Origin: middle of the underside; x is the sliding direction.
- Carries an 11.5 kg battery, 320 x 140 in plan, as a drawer in a robot's side.
- Two fixed guides stand 147 apart, with ledges under the tray's long edges. Lips begin 15.5 above the ledges, reach 2.5 in from the guides' faces and must hold the tray down as it is drawn out.
- A strap 84 wide goes over the battery. Its feet lie on the tray from x = ±163 to ±188, with holes for M4 studs at (±180, ±32). The battery is carried by handles on this strap.
- At the far end the tray stops on a screw head of 7 diameter at x = 180, y = 0. An M4 thumb screw locks it at (-180, 16).
- Side covers close the bay at x = ±190.
- Driving shocks act in every direction.
- 30 a year.

I fold the tray from one piece of 2 mm 5052. Two long walls, 15 high, do three jobs: they hold the battery sideways, run in the guides with 0.5 play, and stay under the lips. Their ends are cut back by 6 at the top, so they find the way in.

Four short tabs, 23 wide, stop the battery endways. It has 1 mm all round. Between the tabs an 84 mm tongue runs out to x = ±188 under the strap's feet and takes the four clinch studs.

Carried by the strap, each end bears 56 N. Where the walls end, 23 mm inside the studs, the flat tongue sees 56 x 23 / 56 mm³ = 23 MPa, far below yield.

A 7.2 notch in each tongue closes round the stop screw's head. Notches and lock holes repeat after half a turn, so the empty tray has no wrong way round. It stays bare, since paint would rub off in the guides.

The part in CadQuery (millimetres):

```python
"""Battery tray. Two walls and four stops hold the battery. The walls run in the runners, and their ends are cut back to find the way in."""

import cadquery as cq

WIDTH = 380
SHEET, BEND = 2, 2  # every panel, and its inside radius
SIDE = WIDTH / 2
PROFILE = 20
POST_X = SIDE - PROFILE / 2
BATTERY = (320, 140, 150)
TRAY_WALL = 15
DRAWER_X = SIDE - 2
DRAWER_Y = BATTERY[1] / 2 + 1 + SHEET
STRAP_W = 84
STRAP_LEG = BATTERY[0] / 2 + 1
STRAP_STUDS = [(sx * POST_X, sy * 32) for sx in (-1, 1) for sy in (-1, 1)]
THUMB_SCREW, STOP_HEAD = (-POST_X, 16), 7.2  # the tray's far tongue stops on a screw head
CLEAR = {3: 3.4, 4: 4.5, 5: 5.5, 6: 6.6}


def both(points):
    """The points, and their images half a turn round the tray's middle."""
    return [*points, *[(-x, -y) for x, y in points]]


def folded(plane, half, offset=0):
    """The section of a folded sheet: a floor with a wall at each end."""
    r = BEND + SHEET
    return (
        cq.Workplane(plane)
        .workplane(offset=offset)
        .moveTo(-half, TRAY_WALL)
        .lineTo(-half, r)
        .tangentArcPoint((r, -r))
        .lineTo(half - r, 0)
        .tangentArcPoint((r, r))
        .lineTo(half, TRAY_WALL)
        .lineTo(half - SHEET, TRAY_WALL)
        .lineTo(half - SHEET, r)
        .tangentArcPoint((-BEND, -BEND))
        .lineTo(-half + r, SHEET)
        .tangentArcPoint((-BEND, BEND))
        .lineTo(-half + SHEET, TRAY_WALL)
        .close()
    )


def holes(d, places):
    """Cutters for through holes at points of the XY plane."""
    return cq.Workplane("XY").pushPoints(places).circle(d / 2).extrude(SHEET)


def stop_notches():
    """In the tongues of tray and strap, for the head of the stop screw."""
    return (
        cq.Workplane("XY")
        .pushPoints(both([(POST_X + 10, 0)]))
        .slot2D(20 + STOP_HEAD, STOP_HEAD)
        .extrude(SHEET)
    )


x, y, root, relief = STRAP_LEG + SHEET, DRAWER_Y, SHEET + BEND, SHEET
tongue, end, lead_in = STRAP_W / 2, x - root - relief, 6

wall_ends = (
    cq.Workplane("XZ")
    .polyline([
        (end, 0),
        (end, TRAY_WALL - lead_in / 2),
        (end - lead_in, TRAY_WALL),
        (-end + lead_in, TRAY_WALL),
        (-end, TRAY_WALL - lead_in / 2),
        (-end, 0),
    ])
    .close()
    .extrude(y, both=True)
)
part = folded("YZ", y).extrude(end, both=True).intersect(wall_ends)

tongues = (
    cq.Workplane("XY")
    .box(2 * DRAWER_X, 2 * tongue, SHEET, centered=(True, True, False))
    .edges("|Z")
    .fillet(2)
)
part = part.union(tongues)

stop = y - root - tongue - 2 * relief
for start in (-tongue - relief - stop, tongue + relief):
    part = part.union(folded("XZ", x, start).extrude(stop))

result = (
    part.cut(stop_notches())
    .cut(holes(4, STRAP_STUDS))
    .cut(holes(CLEAR[4], both([THUMB_SCREW])))
)
```
